We need the arm for a pair of log skidding tongs. Two arms cross on a 16 mm rivet with 28 mm heads; take its axis as datum. A 16 mm link pin passes through the tail 110 mm away and must be able to tilt about 13°. The link's ears leave 29 mm for the tail, which may reach 45 mm past the pin.

Each tail is to swing from 9.5° to 52° off the line of pull. Over that range the points, facing each other in one plane, must grip logs of 120 to 600 mm, at least 150 mm behind the sawn end.

On the largest log a point takes 3.5 kN backwards and 4.4 kN outwards, and the pin 5.3 kN. Allow 1.5 times that without a set. An arm may weigh 2.8 kg. It works in mud, down to -30 °C. We make 10,000 a year and can afford one set of dies.

One set of dies means that both arms must be the same part, one turned over. So the tail is a flat of half the bar's thickness, 11.5 mm, with its lap face on the bar's mid-plane. The points then meet in one plane.

The tip lies 475 mm from the rivet, which opens to 668 mm at 52°. The bow carries the bar round the log's corner, and the 101° hook keeps the point from leaning away from the rivet at any opening.

The point's 5.6 kN acts 162 mm off the bow: 910 N·m on a 23 mm bar gives 760 MPa in bending. That calls for 42CrMo4 at about 45 HRC; a softer steel would need a thicker bar and break the weight limit.

The arm is drop forged, with 7° of draft on the flat, then drilled and hardened. The pair is powder coated only after riveting, as the hot rivet would burn the coat. The 17 mm rivet hole lets the hot rivet in, and the 19 mm pin hole gives the tilt.

CAD program (FreeCAD, mm):

```python
"""Arm."""

import FreeCAD as App
import Part
from FreeCAD import Vector
from math import atan2, cos, degrees, radians, sin, tan

DRAFT = 7  # of the forging dies
BAR_D = 23
FLAT_W = 43
FLAT_T = BAR_D / 2  # a half lap, so that both points lie in one plane
FLAT_EDGE_R = 2
FLAT_AHEAD = 20  # the flat keeps its full width so far ahead of the pivot
TAIL_L = 130
CLIP_L, CLIP_W = 3, 12  # clipped corners of the tail
TAIL_CORNER_R = 3
PIVOT_HOLE_D = 17
PIN_AT = 110
PIN_HOLE_D = 19  # wide, so that the link pin can tilt
HOLE_CHAMFER = 0.5
REVERSE_R, REVERSE_A = 330, 23.5  # reverse bend next to the flat
SHOULDER = [(0, FLAT_W, FLAT_EDGE_R), (2.5, 40.5, 3), (5, 34, 5), (7.5, 25.5, 9.5)]  # degrees along that bend, width, edge radius
NECK_A = 9.5  # from here on the bar is round
BOW = [(80, 420, 14), (0, 175, 50.5), (59, 25, 101)]  # straight, then radius and angle of a bend; the last is the hook
POINT_SHANK = 13
POINT_L = 37
TIP_D = 1.5
STEP_AT, STEP_SKEW, STEP_SLOPE, STEP_R = 55, 45, 50, 4  # the step that ends the lap face and stops the other arm


def polar(length, angle):
    """A vector in the lap plane."""
    return Vector(length * cos(radians(angle)), length * sin(radians(angle)), 0)


def across(angle):
    """The plane square to the reverse bend, so many degrees along it, with its Y up."""
    a = radians(angle)
    return App.Placement(
        Vector(-FLAT_AHEAD - REVERSE_R * sin(a), REVERSE_R * (cos(a) - 1), 0),
        App.Rotation(Vector(sin(a), -cos(a), 0), Vector(0, 0, 1), Vector(-cos(a), -sin(a), 0), "ZXY"),
    )


def bar_line():
    """Centre line of the round bar, from the neck to the base of the point, with its end and last direction."""
    point, heading = across(NECK_A).Base, 180 + NECK_A
    edges = []
    bends = [(0, REVERSE_R, REVERSE_A - NECK_A)] + [(straight, radius, -angle) for straight, radius, angle in BOW]
    for straight, radius, turn in bends:
        if straight:
            start, point = point, point + polar(straight, heading)
            edges.append(Part.LineSegment(start, point).toShape())
        middle = point + polar(2 * radius * sin(radians(abs(turn) / 4)), heading + turn / 4)
        start, point = point, point + polar(2 * radius * sin(radians(abs(turn) / 2)), heading + turn / 2)
        edges.append(Part.Arc(start, middle, point).toShape())
        heading += turn
    start, point = point, point + polar(POINT_SHANK, heading)
    edges.append(Part.LineSegment(start, point).toShape())
    return Part.Wire(edges), point, polar(1, heading)


def shoulder_section(angle, width, radius):
    """A drafted flat with rounded edges above the lap plane, a round belly below it."""
    top = width / 2 - FLAT_T * tan(radians(DRAFT))
    setback = radius * tan(radians(90 - DRAFT) / 2)
    side_x = top + setback * sin(radians(DRAFT))
    side_y = FLAT_T - setback * cos(radians(DRAFT))
    middle = Vector(top - setback, FLAT_T - radius, 0) + polar(radius, (90 + DRAFT) / 2)
    right, left = Vector(width / 2, 0, 0), Vector(-width / 2, 0, 0)
    right_side, left_side = Vector(side_x, side_y, 0), Vector(-side_x, side_y, 0)
    right_top, left_top = Vector(top - setback, FLAT_T, 0), Vector(setback - top, FLAT_T, 0)
    curves = [
        Part.LineSegment(right, right_side),
        Part.Arc(right_side, middle, right_top),
        Part.LineSegment(right_top, left_top),
        Part.Arc(left_top, Vector(-middle.x, middle.y, 0), left_side),
        Part.LineSegment(left_side, left),
        Part.Arc(left, Vector(0, -BAR_D / 2, 0), right),
    ]
    section = Part.Wire([c.toShape() for c in curves])
    section.Placement = across(angle)
    return section


def neck_section():
    """The round bar, in six arcs that match the edges of the shoulder."""
    corners = (0, DRAFT, 85, 95, 180 - DRAFT, 180, 360)
    arcs = [Part.makeCircle(BAR_D / 2, Vector(0, 0, 0), Vector(0, 0, 1), a, b) for a, b in zip(corners, corners[1:])]
    section = Part.Wire(arcs)
    section.Placement = across(NECK_A)
    return section


as_forged = False

# flat tail
side = [(-FLAT_AHEAD, FLAT_W / 2), (TAIL_L - CLIP_L, FLAT_W / 2), (TAIL_L, FLAT_W / 2 - CLIP_W)]
outline = [(x, -y) for x, y in side] + side[::-1]
arm = Part.makeBox(TAIL_L + 2 * FLAT_AHEAD, 2 * FLAT_W, FLAT_T, Vector(-FLAT_AHEAD, -FLAT_W, 0))
size = 2 * TAIL_L
for (x1, y1), (x2, y2) in zip(outline, outline[1:]):
    # everything outside one drafted side
    waste = Part.makeBox(2 * size, size, 2 * size, Vector(-size, -size, -size))
    heading = degrees(atan2(y2 - y1, x2 - x1))
    waste.Placement = App.Placement(Vector(x1, y1, 0), App.Rotation(heading, 0, -DRAFT))
    arm = arm.cut(waste)
corner_box = App.BoundBox(0, -CLIP_W, 1, TAIL_L, FLAT_W, FLAT_T - 1)
arm = arm.makeFillet(TAIL_CORNER_R, [e for e in arm.Edges if corner_box.isInside(e.CenterOfMass)])
top_face = max(arm.Faces, key=lambda f: f.CenterOfMass.z)
arm = arm.makeFillet(FLAT_EDGE_R, [e for e in top_face.Edges if e.CenterOfMass.x > 0])

# shoulder, from the flat to the round bar
sections = [shoulder_section(a, w, r) for a, w, r in SHOULDER]
arm = arm.fuse(Part.makeLoft([*sections, neck_section()], True, False, False, 8))

# lap face and its step
profile = [(0, 0), (-BAR_D / tan(radians(STEP_SLOPE)), -BAR_D), (TAIL_L, -BAR_D), (TAIL_L, 0), (0, 0)]
lap = Part.Face(Part.makePolygon([Vector(x, -TAIL_L, z) for x, z in profile])).extrude(Vector(0, 2 * TAIL_L, 0))
lap = lap.makeFillet(STEP_R, [min(lap.Edges, key=lambda e: e.CenterOfMass.Length)])
lap.rotate(Vector(0, 0, 0), Vector(0, 0, 1), STEP_SKEW)
lap.translate(Vector(-STEP_AT, 0, 0))
arm = arm.cut(lap).removeSplitter()

# bow and hook
line, point_base, point_way = bar_line()
bar_section = Part.Wire([Part.makeCircle(BAR_D / 2)])
bar_section.Placement = across(NECK_A)
arm = arm.fuse(line.makePipeShell([bar_section], True, False, 1))

# point
point = Part.makeCone(BAR_D / 2, TIP_D / 2, POINT_L, point_base, point_way)
arm = arm.fuse(point)

# holes for the rivet and the link pin
if not as_forged:
    for x, d in ((0, PIVOT_HOLE_D), (PIN_AT, PIN_HOLE_D)):
        arm = arm.cut(Part.makeCylinder(d / 2, FLAT_T, Vector(x, 0, 0)))
        r = d / 2 + HOLE_CHAMFER
        for z, up in ((FLAT_T, 1), (0, -1)):
            arm = arm.cut(Part.makeCone(r, 0, r, Vector(x, 0, z), Vector(0, 0, -up)))

result = arm.removeSplitter()
Part.show(result)
```
